Four screws fix a sensor's mounting plate to steel bars beneath a plastic deck. The deck mustn't be squeezed, as it would creep and the sensor would lose its aim. Design the piece that carries the clamping past the deck.

From the top of the bar upward come 4 mm of deck and then 2 mm of compressed foam seal; the mounting plate lies on that. The M5 screw enters from above and threads into the bar. The deck's hole is 20 mm across, and heat and damp shift the deck by up to 3.4 mm in any direction.

Sensor and plates weigh under 2 kg, so the screw's own pull of about 5 kN is the real load. Some damp gets past the seal. Make it for 480 a year.

A plain sleeve does this: metal from the bar to the plate, with the deck loose around it. Its length is the sum of deck and seal, 6 mm. All four must match so that the plate lies level, and turning from bar and parting off holds that easily.

The outside is 12 mm. In the 20 mm hole that leaves 4 mm all round, and the deck needs 3.4. A wider sleeve would use up that margin.

The bore is 5.5 mm, a normal clearance for M5. At its chamfered ends the ring between has an area of 73 mm², so 5 kN presses it with 69 MPa. Aluminium 6061-T6 carries that several times over, resists the damp uncoated and cuts fast. Small chamfers at both ends keep burrs from tilting the plate.

The model, in build123d:

```python
"""Foot spacer."""

from functools import cache
from build123d import *

CLEAR = {3: 3.4, 4: 4.5, 5: 5.5, 6: 6.6, 8: 9}  # ISO 273 medium
FOAM_GAP = 2
WALL = 4
FOOT_SPACER_D, FOOT_SPACER = 12, WALL + FOAM_GAP


def half_section(*corners):
    """The section of a turned piece through (diameter, height) corners; a third number chamfers that corner."""
    spots, points = [Vector(c[0] / 2, c[1]) for c in corners], []
    for k, (corner, spot) in enumerate(zip(corners, spots)):
        points += [spot + (spots[(k + way) % len(spots)] - spot).normalized() * corner[2] for way in (-1, 1)] if len(corner) > 2 else [spot]
    return Plane.XZ * Face(Wire.make_polygon(points))


def sleeve(bore_d, d, length, edge=0.3):
    with BuildPart() as part:
        revolve(half_section((bore_d, 0, edge), (d, 0, edge), (d, length, edge), (bore_d, length, edge)))
    return part.part


@cache
def make_foot_spacer():  # passes the deck, so that the screws don't bear on plastic
    return sleeve(CLEAR[5], FOOT_SPACER_D, FOOT_SPACER)


result = make_foot_spacer()
```
